This is the fixed body of a linear module, 500 mm long, clamped on a flat bed. Heights are from its underside, widths from its centre plane.
- Guide: a rail 15 wide and 490 long, seated at height 9, with eight M4 screws at 60 pitch. Its two runner blocks are 34 wide, from 13 to 33 high.
- Carriage: a keel 38 wide, from 33 to 65.7 high, its top edges chamfered by 3, hangs on a neck 25.4 wide. Outside, the carriage clears 70.9 within a width of 47.4, and 67 beyond it.
- End blocks: M5 screws at (±17.5, 7.5) on both ends, at (±28, 61.5) on the drive end and (±28, 36) on the far end; 4 mm dowels at (±26, 8).
- Cover: a steel strip 36 x 0.1 at height 70, held by two magnet strips 3 x 1.5.
- Sides: M4 square nuts (DIN 562), and magnetic switches at height 27.3.
- An end stop pulls the end blocks apart with 9 kN.
- Width up to 75; 1,500 a year.

Apart from the ends and the rail's screw holes, the section is constant along the length, so the frame is an extrusion in 6063-T6. The seat is milled at height 9 with a 2.5 mm shoulder that sets the rail straight.

The walls are 8.5 mm thick. That leaves 2.5 mm behind T-slots 6 mm deep, whose 7.4 mm inner height stops a square nut turning. The sensor groove lies between them. The top slot is 27 mm wide, 0.8 mm clear of the neck on each side. The strip lies in a bed 36.6 wide and 0.4 deep, with grooves for the magnets.

M5 threads 18 mm deep take the end blocks. The upper ones are drilled into the solid walls; the lower ones follow ports in the floor that open upward into the channel. The dowel holes are reamed to 4.02 for a sliding fit, so a block can come off and return to its place.

CAD program (FreeCAD, mm):

```python
"""Frame."""

import math

import FreeCAD as App
import Part
from FreeCAD import Vector

EDGE = 0.3  # broken edges and the mouths of holes
DRILL_POINT, JIG_DRILL_POINT = 140, 118
PITCH = {2: 0.4, 3: 0.5, 4: 0.7, 5: 0.8, 6: 1}  # ISO 261, coarse
FRAME_L, FRAME_W = 500, 65
FOOT_CHAMFER = 2.5
SIDE_H, SHOULDER_H, RIDGE_H, RIDGE_W = 65, 66, 70.4, 46
SHOULDER_R, CORNER_R, DIE_R = 2, 1, 0.4
STRIP_BED_W, STRIP_Z = 36.6, 70
FLOOR_Z, ROOM_W, ROOM_TOP, HAUNCH, OPENING_W = 11.5, 48, 66.5, 6, 27  # the channel inside
T_SLOT_Z, SENSOR_SLOT_Z, SLOT_MOUTH = (16.5, 54), 27.3, 4.2
T_SLOT = (2, 6, 7.4)  # lip, depth and inner height, for DIN 562 M4 square nuts
SENSOR_SLOT = (1.4, 4.6, 6.4)  # the same for magnetic field sensors
MAGNET_STRIP_Y = 16.3
MAGNET_STRIP_H = 1.5
MAGNET_GROOVE_W = 3.2
UPPER_PORT, MIDDLE_PORT, LOWER_PORT = (28, 61.5), (28, 36), (17.5, 7.5)  # y, z of the screw ports
PORT_GAPE = 60  # the ports in the thick floor are open; those in the walls are drilled from the solid
END_SCREW = 5
END_SCREW_DEPTH = 18
DOWEL_AT = (26, 8)
DOWEL_DRILL = 3.8
DOWEL_SLIDING = (4.02, 8, DOWEL_DRILL, 8.5)  # reamed F7 in the frame
RAIL_W = 15
RAIL_Z = 9
RAIL_SEAT_W = 18
RAIL_SCREW = 4
RAIL_PITCH = 60
RAIL_HOLES = 8
RAIL_HOLE_X = [FRAME_L / 2 + (k - (RAIL_HOLES - 1) / 2) * RAIL_PITCH for k in range(RAIL_HOLES)]
SIDES = (-1, 1)


def polar(radius, angle):
    return radius * math.cos(math.radians(angle)), radius * math.sin(math.radians(angle))


def both_sides(half):
    """A symmetric outline of (y, z, radius) corners from its right half."""
    return [*half, *[(-y, z, r) for y, z, r in reversed(half)]]


def rounded(corners):
    """Edges through (y, z, radius) corners, in the YZ plane."""
    points = [Vector(0, y, z) for y, z, r in corners]
    edges = []
    last = points[0]
    for i in range(1, len(points)):
        corner, r = points[i], corners[i][2]
        if r == 0:
            edges.append(Part.LineSegment(last, corner).toShape())
            last = corner
            continue
        back = (points[i - 1] - corner).normalize()
        ahead = (points[i + 1] - corner).normalize()
        half_angle = back.getAngle(ahead) / 2
        reach = r / math.tan(half_angle)
        start, end = corner + back * reach, corner + ahead * reach
        middle = corner + (back + ahead).normalize() * (r / math.sin(half_angle) - r)
        edges.append(Part.LineSegment(last, start).toShape())
        edges.append(Part.Arc(start, middle, end).toShape())
        last = end
    return edges


def facing_x(way, x, y, z):
    """A place whose z axis points along the travel, with its y axis up."""
    return App.Placement(Vector(x, y, z), App.Rotation(Vector(0, way, 0), Vector(0, 0, 1), Vector(way, 0, 0), "ZXY"))


def pairs(way, x, *spots):
    """Left and right places on an end face."""
    return [facing_x(way, x, side * y, z) for y, z in spots for side in SIDES]


def half_section(*points):
    """A face through (radius, z) points, to be revolved about z."""
    corners = [Vector(r, 0, z) for r, z in points]
    return Part.Face(Part.makePolygon(corners + corners[:1]))


def stepped_hole(d, depth, drill, drill_depth, angle=DRILL_POINT):
    """A chamfered hole of d over a drilled one with its point; the mouth is at z = 0."""
    point = drill / 2 / math.tan(math.radians(angle / 2))
    steps = [(d / 2, -depth), (drill / 2, -depth)] if d > drill else []
    section = half_section((0, 0), (d / 2 + EDGE, 0), (d / 2, -EDGE), *steps,
                           (drill / 2, -drill_depth), (0, -drill_depth - point))
    return section.revolve(Vector(0, 0, 0), Vector(0, 0, 1), 360)


def tap_drill(d, depth):
    """Diameter and depth of the hole under a thread."""
    return round(d - PITCH[d], 2), depth + 3 * PITCH[d]


def tapped_hole(d, depth, angle=DRILL_POINT):
    return stepped_hole(d, depth, *tap_drill(d, depth), angle)


def slot(z, lip, depth, height):
    """Corners of a slot in the right side, listed downward."""
    side, neck, back = FRAME_W / 2, FRAME_W / 2 - lip, FRAME_W / 2 - depth
    upper = [(side, SLOT_MOUTH / 2), (neck, SLOT_MOUTH / 2), (neck, height / 2), (back, height / 2)]
    return [*[(y, z + h, DIE_R) for y, h in upper], *[(y, z - h, DIE_R) for y, h in reversed(upper)]]


def frame_section():
    """The frame's extrusion."""
    port_y, port_z = LOWER_PORT
    port_r = (END_SCREW - PITCH[END_SCREW]) / 2
    flank = 90 - PORT_GAPE / 2
    gape_y = (FLOOR_Z - port_z) * math.tan(math.radians(PORT_GAPE / 2))

    # the rounding between the port's bore and its flank, from the port's centre
    turn = math.degrees(math.asin(DIE_R / (port_r + DIE_R)))
    flank_end = polar(math.sqrt((port_r + DIE_R) ** 2 - DIE_R ** 2), flank)
    bore_end = polar(port_r, flank - turn)
    centre = polar(port_r + DIE_R, flank - turn)
    bulge = polar(DIE_R, flank + 135 - turn / 2)
    middle = (centre[0] + bulge[0], centre[1] + bulge[1])

    def port(y):
        """The port's bore with its roundings, from left to right."""
        left = [Vector(0, y - u, port_z + v) for u, v in (flank_end, middle, bore_end)]
        right = [Vector(0, y + u, port_z + v) for u, v in (bore_end, middle, flank_end)]
        return [Part.Arc(*left).toShape(),
                Part.Arc(left[2], Vector(0, y, port_z - port_r), right[0]).toShape(),
                Part.Arc(*right).toShape()]

    groove_in, groove_out = MAGNET_STRIP_Y - MAGNET_GROOVE_W / 2, MAGNET_STRIP_Y + MAGNET_GROOVE_W / 2
    outline = both_sides([
        (port_y + flank_end[0], port_z + flank_end[1], 0),
        (port_y + gape_y, FLOOR_Z, DIE_R),
        (ROOM_W / 2, FLOOR_Z, DIE_R),
        (ROOM_W / 2, ROOM_TOP - HAUNCH, DIE_R),
        (ROOM_W / 2 - HAUNCH, ROOM_TOP, DIE_R),
        (OPENING_W / 2, ROOM_TOP, DIE_R),
        (OPENING_W / 2, STRIP_Z, 0),
        (groove_in, STRIP_Z, 0),
        (groove_in, STRIP_Z - MAGNET_STRIP_H, 0),
        (groove_out, STRIP_Z - MAGNET_STRIP_H, 0),
        (groove_out, STRIP_Z, 0),
        (STRIP_BED_W / 2, STRIP_Z, 0),
        (STRIP_BED_W / 2, RIDGE_H, 0),
        (RIDGE_W / 2, RIDGE_H, CORNER_R),
        (RIDGE_W / 2, SHOULDER_H, CORNER_R),
        (FRAME_W / 2, SIDE_H, SHOULDER_R),
        *slot(T_SLOT_Z[1], *T_SLOT),
        *slot(SENSOR_SLOT_Z, *SENSOR_SLOT),
        *slot(T_SLOT_Z[0], *T_SLOT),
        (FRAME_W / 2, FOOT_CHAMFER, CORNER_R),
        (FRAME_W / 2 - FOOT_CHAMFER, 0, CORNER_R),
    ])

    seat_right = RAIL_W / 2
    seat_left = seat_right - RAIL_SEAT_W
    floor = [
        (-port_y + flank_end[0], port_z + flank_end[1], 0),
        (-port_y + gape_y, FLOOR_Z, DIE_R),
        (seat_left, FLOOR_Z, 0),
        (seat_left, RAIL_Z, 0),
        (seat_right, RAIL_Z, 0),
        (seat_right, FLOOR_Z, 0),
        (port_y - gape_y, FLOOR_Z, DIE_R),
        (port_y - flank_end[0], port_z + flank_end[1], 0),
    ]
    return Part.Face(Part.Wire(rounded(outline) + port(-port_y) + rounded(floor) + port(port_y)))


DRILLED_THREADS = pairs(-1, 0, UPPER_PORT) + pairs(1, FRAME_L, MIDDLE_PORT)
PORT_THREADS = pairs(-1, 0, LOWER_PORT) + pairs(1, FRAME_L, LOWER_PORT)
FRAME_DOWELS = pairs(-1, 0, DOWEL_AT) + pairs(1, FRAME_L, DOWEL_AT)

frame = frame_section().extrude(Vector(FRAME_L, 0, 0))

holes = [Part.makeCylinder(RAIL_SCREW / 2, FLOOR_Z, Vector(x, 0, 0)) for x in RAIL_HOLE_X]
drilled_thread = tapped_hole(END_SCREW, END_SCREW_DEPTH, JIG_DRILL_POINT)
# the open ports already have the tap drill's diameter, so only the thread is cut there
port_thread = stepped_hole(END_SCREW, END_SCREW_DEPTH, END_SCREW, END_SCREW_DEPTH, 180)
dowel_hole = stepped_hole(*DOWEL_SLIDING, JIG_DRILL_POINT)
for hole, places in ((drilled_thread, DRILLED_THREADS), (port_thread, PORT_THREADS), (dowel_hole, FRAME_DOWELS)):
    holes += [hole.transformed(place.toMatrix()) for place in places]

result = frame.cut(holes)
Part.show(result)
```
